A levelling rod in a robot's turret swings on this pin with up to 22 N, in two ball bearings of 4 mm bore whose centres lie 12.35 mm either side of the turret's middle. Two gear cases carry the pin in 4.01 mm holes through 2.5 mm walls, whose inner faces are 21.5 mm from the middle, and the rod's sides are at 14.5 mm. It has to go in from the right once the rod hangs in place, before the cases close over its ends, and must then stay put although no tool can reach it; 3,000 a year.

No tool reaches the pin, so its neighbours must keep it in place. A collar 5.8 mm across and 7 mm long fills the gap between rod and right-hand case, and is shut in when that case goes on. The collar is small enough to touch only the bearing's inner ring.

Everything to its left is a plain 3.99 mm journal, which slides through both bearings from the right. A second collar there would block it, so a loose spacer has to fill the left gap.

The pin is 50 mm long and passes each case wall by 1 mm. Each bearing loads it with 11 N, 10.4 mm from its support: 114 N·mm, or 18 MPa in a 4 mm section. C45 is ample.

It is turned from bar, drawn out in three lengths so that the slender journal is cut near the collet. Both journals are then ground in one holding, because they must line up through two cases.

The model, in CadQuery:

```python
"""Rod pin. It slides through the rear rod's lower bearings into both gear cases; its collar is shut in between the rod and the right case."""

import cadquery as cq

LEAD = 0.3  # lead-in chamfer of bores and shaft ends
COLLAR_684 = 5.4  # a collar that touches only the inner ring of a 684
CASE_Z = (21.5, 24)
PIN_D = 4
REAR_ROD_HALF = 14.5  # half width

ROD_PIN_END = CASE_Z[1] + 1

pin = (
    cq.Workplane("XY")
    .circle((PIN_D - 0.01) / 2)
    .extrude(ROD_PIN_END, both=True)
    .faces("|Z")
    .edges()
    .chamfer(LEAD)
)

collar = (
    cq.Workplane("XY", origin=(0, 0, REAR_ROD_HALF))
    .circle((COLLAR_684 + 0.4) / 2)
    .extrude(CASE_Z[0] - REAR_ROD_HALF)
    .faces("|Z")
    .edges()
    .chamfer(LEAD)
)

result = pin.union(collar)
```
